Please design the guard over the water inlet of an underwater scooter's thruster. Distances are aft of the inlet plane, radii from the propeller axis, in mm.

The duct behind it has its front face at 19.5, with a mouth of radius 45.7. On one side its flange has a notch 2.5 wide, from radius 47.8 outward and 2.5 deep, to stop the guard turning. A ring clips on round the guard: its bore is radius 48.4 in front, it has a shoulder facing aft at 7, and behind that its bore is 49.75. Nothing else holds the guard.

The blades' leading edges turn at 46.5. A smooth rotor hub of radius 23.4 starts at 27.5. Children must not reach the blades: ISO 13857 asks 40 mm behind slots of 6 to 8 mm. A hand may push with 100 N. It works in salt water, and we need 60,000 a year.

Slots under 8 mm keep the 40 mm rule within reach, and thin bars keep the inlet open. Two rings and six spokes divide it: the widest slot, next to the hub, is 7.3 mm, the others about 5.2. The blades lie about 41 mm behind the slots' outer face.

Thin bars that take a 100 N push call for glass-filled nylon. The spokes are ellipses, 2.7 mm across the flow and 6.4 mm along it. With a flat hand's 17 N each over 21 mm they see about 16 MPa; a fingertip needs testing.

A fixed dome closes the middle, and its skirt ends 2 mm before the turning hub. Six short ribs outside the rim fill the space between the ring's shoulder and the duct, with 0.05 mm at each end, and a 1.9 mm key enters the notch.

The mould parts through the middle of spokes and rings, so both halves draw straight and no slides are needed.

The part in CadQuery (millimetres):

```python
"""Front grille."""

import math
import cadquery as cq

DRAFT = 0.6
LEAN = math.tan(math.radians(DRAFT))
GRILLE_RIM = [(47.1, 0), (48.1, 0), (48.3, 19.45), (45.75, 19.45), (45.6, 4.4), [(46.2, 1.8), (47.1, 0)]]
GRILLE_HUB = [(0, 1), [(8.5, 2.8), (15, 7.3), (19.3, 13)], (21.6, 13), (21.8, 6.8), [(23.1, 5.6), (24.35, 6.8)], (24.45, 8.3), (23.8, 25.5), (22.05, 25.5), (21.9, 15.1),
              (18.1, 15.1), [(13.7, 8.8), (8, 4.8), (0, 3.1)]]  # dome, groove, hub ring, and the skirt behind them
GRILLE_RINGS, GRILLE_LINE = (32.6, 39.6), ((23, 8.3), (46.5, 4.3))  # the spokes' centre line
GRILLE_RIB = [(47.8, 7.05), (49.2, 7.05), (49.35, 19.45), (47.8, 19.45)]  # shut in between the ring's shoulder and the duct
SPOKES, SPOKE, BAR = 6, (1.35, 3.2), (0.85, 1.9)  # half sections, across and along the flow
SPOKE_FLARE = [(42.4, 0), (44, 0.25), (45.2, 0.8), (47.1, 1.8)]  # radius, and how much wider a side the spoke is there
DUCT = [(45.7, 19.5), (49.87, 19.5), (49.9, 22), (47.6, 22), (46.2, 32), (45.3, 86), (44.3, 107.4), (42, 107.4), (42.25, 86), (43.05, 86),
        (43.6, 31), [(44.3, 24.5), (45.7, 19.5)]]


def outline(run):
    """A closed wire through corners; a list among them is a smooth curve from the corner before it."""
    wp = cq.Workplane("XZ").moveTo(*run[0])
    for item in run[1:]:
        wp = wp.spline(item, includeCurrent=True) if isinstance(item, list) else wp.lineTo(*item)
    return wp.close()


def around(solid, count):
    turns = [cq.Location((0, 0, 0), (0, 0, 1), 360 * k / count) for k in range(count)]
    return cq.Workplane("XY").newObject([solid.moved(turn) for turn in turns])


def grille_z(r):
    (r0, z0), (r1, z1) = GRILLE_LINE
    return z0 + (z1 - z0) * (r - r0) / (r1 - r0)


def spoke_section(r, z, wider=0):
    return cq.Wire.makeEllipse(SPOKE[1], SPOKE[0] + wider, cq.Vector(r, 0, z), cq.Vector(1, 0, 0), cq.Vector(0, 0, 1))


rim = outline(GRILLE_RIM).revolve(360, (0, 0, 0), (0, 1, 0))
hub = outline(GRILLE_HUB).revolve(360, (0, 0, 0), (0, 1, 0))
rings = (
    cq.Workplane("XZ")
    .pushPoints([(r, grille_z(r)) for r in GRILLE_RINGS])
    .ellipse(*BAR)
    .revolve(360, (0, 0, 0), (0, 1, 0))
)

stations = [(GRILLE_LINE[0][0], 0), *SPOKE_FLARE]
spoke = cq.Solid.makeLoft([spoke_section(r, grille_z(r), wider) for r, wider in stations], True)

# the rib grows by its draft from z = 0 up
rib_draft = (
    cq.Workplane("YZ", origin=(40, 0, 0))
    .polyline([(-0.9, 0), (0.9, 0), (0.9 + 20 * LEAN, 20), (-0.9 - 20 * LEAN, 20)])
    .close()
    .extrude(15)
)
rib = outline(GRILLE_RIB).extrude(2, both=True).intersect(rib_draft)

key_z0, key_z1 = DUCT[0][1] - 1, DUCT[2][1] - 0.2
key = cq.Workplane("XY").box(1.2, 1.9, key_z1 - key_z0, centered=False).translate((-49.3, -0.95, key_z0))

grille = (
    rim.union(hub)
    .union(rings)
    .union(around(spoke, SPOKES))
    .union(around(rib.val(), SPOKES))
    .union(key)  # its key
)

result = grille
```
